A linear servo swings a robot thumb by pushing and pulling a crank. Please design the end piece that joins its rod to the crank pin.

The rod is 5 mm across, with an M3 thread 3 mm deep in its flat end, in a hole 3.6 mm deep. The crank pin is 2.55 mm and stands square to the rod, held in two nylon arms with a gap of 3.6 mm between them. The gap is that narrow only at the arms' round ends, 3.3 mm in radius about the pin; beyond them it is 5.4 mm, which passes the rod. Round the pin's axis there is 3.9 mm of free radius. The pin enters from one side after your piece is on the rod.

At stall the load is 100 N either way, and the crank turns 70 degrees. The rod can't rotate in use, so the piece must end up square to the pin. It is greased once. One per hand, 100 hands a year.

The space is hardly wider than the rod, so I make eye and screw one piece: a 5 mm bronze stub with its own M3 stud. A separate screw would need room for its head inside the eye.

It is turned from phosphor bronze, which runs well on a steel pin. Two milled flats bring it to 3.2 mm, 0.2 mm clear of each arm. The bore is 2.6 mm, 0.05 over the pin, and chamfered at both mouths. The chamfers leave 2.6 mm of its length to bear, so pressure on the pin is 100/(2.55 x 2.6) = 15 MPa, still light for greased bronze.

The bore sits 3.6 mm from the shoulder that faces the rod, which keeps the rod at least 0.3 mm off the arms' ends, and the nose ends 2.6 mm beyond it with a 1.2 mm chamfer, inside the free radius.

A 2.3 mm neck under the shoulder clears the thread's run-out, so the eye can be screwed right home. The thread's start sets no angle, so the eye is then turned back by up to half a turn, and the crank pin squares it while the thread locker is still wet. That leaves the shoulder up to 0.25 mm off the rod, so neck and thread carry the load both ways; the neck sees 100/4.15 = 24 MPa.

The model, in build123d:

```python
"""Swing eye. Screwed into the swing servo's rod; the crank pin sets it upright before its thread locker cures."""

import math
from build123d import *

ADD = Mode.ADD
CUT = Mode.SUBTRACT
ROD_D = 5
ROD_TAP = 3
LEAD_IN = 0.3
SWING_EYE, SWING_EYE_T, EYE_END, EYE_CHAMFER, EYE_NECK, EYE_RELIEF = 3.6, 3.2, 6.2, 1.2, 2.3, 1
EYE_RUN = 2.6


def outline(*corners):
    """A closed sketch through corners (a, b), or (a, b, radius) where they are rounded."""
    face = Face(Wire.make_polygon([c[:2] for c in corners]))
    for c in corners:
        if len(c) > 2:
            face = face.fillet_2d(c[2], [face.vertices().sort_by_distance((*c[:2], 0))[0]])
    return face


def disc(centre, r):
    return Pos(*centre) * Face(Wire.make_circle(r))


def rect(a0, a1, b0, b1, r=0):
    return outline(*[(a, b, r) if r else (a, b) for a, b in ((a0, b0), (a1, b0), (a1, b1), (a0, b1))])


def prisms(sketch, plane, spans, mode):
    """Extrudes a sketch, or a list of them, over each span along the plane's normal."""
    for_all = sketch if isinstance(sketch, list) else [sketch]
    return extrude([plane.offset(a) * s for s in for_all for a, _ in spans], spans[0][1] - spans[0][0], dir=plane.z_dir, mode=mode)


def along_x(sketch, x0, x1, mode=ADD, at=Location()):
    """Extrudes a (y, z) sketch."""
    return prisms(sketch, Plane(at * Plane.YZ.location), [(x0, x1)], mode)


def both_sides(sketch, x0, x1, mode=ADD, at=Location()):
    return prisms(sketch, Plane(at * Plane.YZ.location), [(x0, x1), (-x1, -x0)], mode)


def along_z(sketch, z0, z1, mode=ADD, at=Location()):
    """Extrudes an (x, y) sketch."""
    return prisms(sketch, Plane(at), [(z0, z1)], mode)


def lead_in(mouth, inward, d, at=Location()):
    """Chamfers a bore's mouth."""
    start = Plane(Vector(mouth) - Vector(inward) * 0.05, z_dir=inward)
    add(at * Solid.make_cone(d / 2 + LEAD_IN + 0.05, d / 2 - 0.05, LEAD_IN + 0.1, start), mode=CUT)


def pivot_hole(centre, d, mouth, at=Location()):
    """A bore right across a piece, chamfered at x = mouth, where its pin goes in."""
    along_x(disc(centre, d / 2), -15, 15, CUT, at)
    lead_in((mouth, *centre), (-math.copysign(1, mouth), 0, 0), d, at)


with BuildPart() as eye:
    along_z(disc((0, 0), ROD_D / 2), 0, EYE_END)
    chamfer(eye.edges().sort_by(Axis.Z)[-1], EYE_CHAMFER)
    along_z(disc((0, 0), EYE_NECK / 2), -EYE_RELIEF, 0)
    along_z(disc((0, 0), 1.5), -ROD_TAP, -EYE_RELIEF)
    chamfer(eye.edges().sort_by(Axis.Z)[0], LEAD_IN)
    both_sides(rect(-4, 4, -1, 20), SWING_EYE_T / 2, 4, CUT)
    pivot_hole((0, SWING_EYE), EYE_RUN, -SWING_EYE_T / 2)
    lead_in((SWING_EYE_T / 2, 0, SWING_EYE), (-1, 0, 0), EYE_RUN)

result = eye.part
```
